- Shields a 2.4 GHz button antenna on the right flank of a drone's tail from twigs, walls and hands.
- Datum: the antenna's centre on the flat flank; y aft, z up, u outward.
- Antenna: a foot 18 mm across and 1.5 mm thick, on it a button 12 mm across; 5 mm high in all. It must keep an open view forward, and nothing may touch it.
- The flank has a flat seat at u = 0, from y = -17.5 to 15.5 and z = 13 to 18. Below z = 12.5 the flank ends at y = 10.5.
- M2 threads in that seat at y = ±9.5, z = 15.
- The craft flies toward -y, so obstacles arrive from there.
- Outdoors, dry, painted to match the body. Apart from the guard's screws, no metal near the antenna.
- 200 a year.

Nothing metallic may stand before the antenna, so the guard is PA12. At 200 a year it is powder-printed, on end, then painted.

A bar along the seat carries it. The bar thickens from 2.4 mm at the front to 8.2 mm at the rear, so a twig slides up it instead of catching. Both M2 heads sit in 4.2 mm recesses, on seats 2.2 mm from the flank.

From the bar's rear half a curved shield hangs down past the antenna. It starts at y = -1 and leaves the front half open. Its inner face stands at u = 8.5, which is 3.5 mm clear of the antenna, and the wall there is 3.2 mm thick. Lower down it curls in to 2.4 mm from the antenna's foot. The outer corners are rounded to 4 mm.

A 1.5 mm web closes the rear end and props the shield against a push inward. It stands 5.5 mm behind the antenna's edge and 4 mm behind the flank's end, so it props the shield from the bar alone.

The part in CadQuery (millimetres):

```python
"""Antenna guard right, in the craft's coordinates: the antenna's centre on the flank lies at (-40.3, 87.5, 106.5), and outward is -x.

The left guard is drawn first, on +x, and then mirrored.
"""

import cadquery as cq

WALL = 1.5
EAR_X = 40.3
EAR_SCREWS, EAR_SCREW_Z, EAR_SEAT_X = (78, 97), 121.5, 42.5
EAR_LOBE = ((69, 2.4, 119, 125), (86, 6.6, 116.3, 126.4), (103.5, 8.2, 116.3, 126.2))  # y, thickness, bottom, top
EAR_SHIELD = ((46.5, 122), (50, 121.5), (52, 118), (52, 105), (49.6, 98.5), (44.6, 93), (42.6, 94.7), (47, 100), (48.8, 105.4), (48.8, 117), (46.5, 117))


def make_antenna_guard_left():
    sections = []
    for y, thick, bottom, top in EAR_LOBE:
        section = (
            cq.Sketch()
            .push([(EAR_X + thick / 2, (bottom + top) / 2)])
            .rect(thick, top - bottom)
            .reset()
            .vertices(">X")
            .fillet(0.55 * thick)
            .reset()
        )
        sections.append(section.moved(cq.Location((0, 0, -y))))
    lobe = cq.Workplane("XZ").placeSketch(*sections).loft()

    outline = (
        cq.Sketch()
        .polygon([*EAR_SHIELD, EAR_SHIELD[0]])
        .reset()
        .vertices(cq.selectors.BoxSelector((49, 90, -1), (55, 130, 1)))
        .fillet(4)
        .reset()
    )
    shield = cq.Workplane("XZ", origin=(0, EAR_LOBE[1][0] + 0.5, 0)).placeSketch(outline).extrude(-18)

    # web behind the antenna
    web = (
        cq.Workplane("XZ", origin=(0, EAR_LOBE[2][0], 0))
        .polyline([(EAR_X, 96), (45, 96), (48.5, 100), (50, 106), (50, 118), (EAR_X, 118)])
        .close()
        .extrude(WALL)
    )

    screws = [(y, EAR_SCREW_Z) for y in EAR_SCREWS]
    holes = cq.Workplane("YZ", origin=(EAR_X, 0, 0)).pushPoints(screws).circle(2.3 / 2).extrude(5)
    seats = cq.Workplane("YZ", origin=(EAR_SEAT_X, 0, 0)).pushPoints(screws).circle(4.2 / 2).extrude(12)
    return lobe.union(shield).union(web).cut(holes).cut(seats)


result = make_antenna_guard_left().mirror("YZ")
```
